- Steadies the rear end of a slim gearmotor in a prosthetic hand.
- Positions are from the drive's main shaft: x across, y toward the palm, z along the shaft.
- Motor: 13 mm across, axis at x = 0, y = 18.4. It runs on past this part to z = 52.5 and slides in along its axis.
- Two 3.5 mm rods end at z = 45.5, at x = 6.6 and -6.6, y = 12, with M2 threads in their ends.
- A circuit board lies at y = 26. Leads pass under it, so nothing may stand higher than the motor, whose top is at y = 24.9.
- The motor is held at its front. Here only its weight, 39 g with gearhead, and small knocks arrive.
- 20 a year, at little cost.

With so little load, a flat 2 mm sheet of 6061 does the job. Laser cutting makes outline and holes without a tool.

The motor's hole is 13.2 mm, so 0.1 mm of play all round lets the plate slide over a motor that is already screwed down at its front. A closed ring would stand above the motor. The plate is therefore cut off at y = 23.9, 1 mm below the motor's top, which opens the hole. The mouth is 7.3 mm wide, much less than the motor, so it can't come out sideways.

At the motor's axis about 2.1 mm of metal remains on each side. The outline widens to about 18.7 mm at the rods. Their 2.4 mm holes have clearance for M2, so the plate can be centred on the motor before its screws are tightened.

The model, in build123d:

```python
"""Tail plate. x and y are the drive's; z = 0 is the face on the rods' ends, at the drive's z = 45.5."""

from collections import namedtuple
from build123d import *

PITCH = {1.6: 0.35, 2: 0.4, 2.5: 0.45, 3: 0.5, 4: 0.7, 8: 0.75, 12: 1}  # M8 and M12 are fine threads
CLEAR = {1.6: 1.8, 2: 2.4, 2.5: 2.9, 3: 3.4}  # clearance holes
Bore = namedtuple("Bore", "at along d depth kind lead", defaults=("drill", 0))
NZ = (0, 0, -1)
UNIT_MODULE = 0.8
UNIT_TEETH = 23
UNIT_CENTRES = UNIT_MODULE * UNIT_TEETH
MOTOR_D = 13
TIE_AT = (6.6, 12)
TAIL_T, TAIL_TOP = 2, 5.5


def tap_drill(d):
    return round(d - PITCH[d], 2 if d < 4 else 1)


def cutters(holes):
    """The solids that a list of holes takes away. A blind thread has its tap drill's depth beyond it."""
    out = []
    for h in holes:
        mouth = Plane(origin=h.at, z_dir=h.along)
        out.append(Solid.make_cylinder(h.d / 2, h.depth, mouth))
        if h.kind == "tap":
            out.append(Solid.make_cylinder(tap_drill(h.d) / 2, h.depth + 2 * PITCH[h.d], mouth))
        if h.kind == "point":
            out.append(Solid.make_cone(h.d / 2, 0, 0.3 * h.d, mouth.offset(h.depth)))
        if h.lead:
            out.append(Solid.make_cone(h.d / 2 + h.lead, h.d / 2, h.lead, mouth))
    return out


def outline(corners):
    """A face from (x, y) or (x, y, radius) corners."""
    with BuildSketch() as shape:
        area = sum(a[0] * b[1] - b[0] * a[1] for a, b in zip(corners, corners[1:] + corners[:1]))
        Polygon(*[c[:2] for c in (corners if area > 0 else corners[::-1])], align=None)
        for x, y, radius in (c for c in corners if len(c) > 2):
            fillet(shape.vertices().sort_by_distance((x, y, 0))[0], radius)
    return shape.sketch


TIES = [(side * TIE_AT[0], TIE_AT[1]) for side in (1, -1)]
TAIL_HOLES = [Bore((*p, TAIL_T), NZ, CLEAR[2], TAIL_T) for p in TIES]
TAIL = [(-9.6, 9.2, 2.8), (9.6, 9.2, 2.8), (8.2, UNIT_CENTRES + TAIL_TOP, 2), (-8.2, UNIT_CENTRES + TAIL_TOP, 2)]
TAIL_BORE = MOTOR_D + 0.2

with BuildPart() as plate:
    with BuildSketch():
        add(outline(TAIL))
        with Locations((0, UNIT_CENTRES)):  # cradles the motor
            Circle(TAIL_BORE / 2, mode=Mode.SUBTRACT)
    extrude(amount=TAIL_T)
    add(cutters(TAIL_HOLES), mode=Mode.SUBTRACT)

result = plate.part
```
